A robot's pedestal has a base plate and a top plate, held apart by two wide uprights and, near the corners, four of these posts.

- Distance between the plates' faces: 571 mm, the same as the uprights, which are fitted alongside.
- Each plate has a 9 mm hole on the post's axis for an M8 screw, which enters the post by up to 14.3 mm.
- If the lift runs into its upper buffers at full force, 2,100 N pushes the top plate up at two places, each near a post. Allow 1,050 N of pull on one post.
- Sheet parts and cables pass close by: stay within 18 mm diameter round the axis.
- Indoors, dry, behind covers.
- Needed: 1,200 a year.

Length matters most here. A post that differs from the uprights would bend the top plate when its screws are tightened. So the posts are faced to the uprights' 571 mm on the lathe.

Bright 6061-T6 bar of 16 mm needs no turning on its outside and stays inside the 18 mm limit. Each end has an M8 thread 20 mm deep, which takes the screw's 14.3 mm with room for the tap's lead.

The weakest section is the threaded end: 1,050 N / (π/4 × (16² - 8²)) = 7 MPa, which is low for this alloy. Chamfers of 0.5 mm take the burr off, so that the ends sit flat on the plates.

CAD program (OpenSCAD, mm):

```openscad
// Corner post.

$fn = 96;

BODY_H = 605;
BASE_T = 14;
TOP_T = 20;
TOP_Z = BODY_H - TOP_T;
FRAME_H = TOP_Z - BASE_T;
POST_D = 16;
PILLAR_EDGE = 0.5;
eps = 0.01;

// A round bar from z = 0 upward, with both rims chamfered.
module turned(d, length, edge) {
    r = d / 2;
    rotate_extrude()
        polygon([
            [0, 0],
            [r - edge, 0],
            [r, edge],
            [r, length - edge],
            [r - edge, length],
            [0, length]
        ]);
}

// A pillar with a hole in each end; a tapped one has its thread's size.
module pillar(d, length, m, depth) {
    difference() {
        turned(d, length, PILLAR_EDGE);
        translate([0, 0, length - depth])
            cylinder(d = m, h = depth + eps);
        translate([0, 0, -eps])
            cylinder(d = m, h = depth + eps);
    }
}

module corner_post() {
    pillar(POST_D, FRAME_H, 8, 20);
}

corner_post();
```
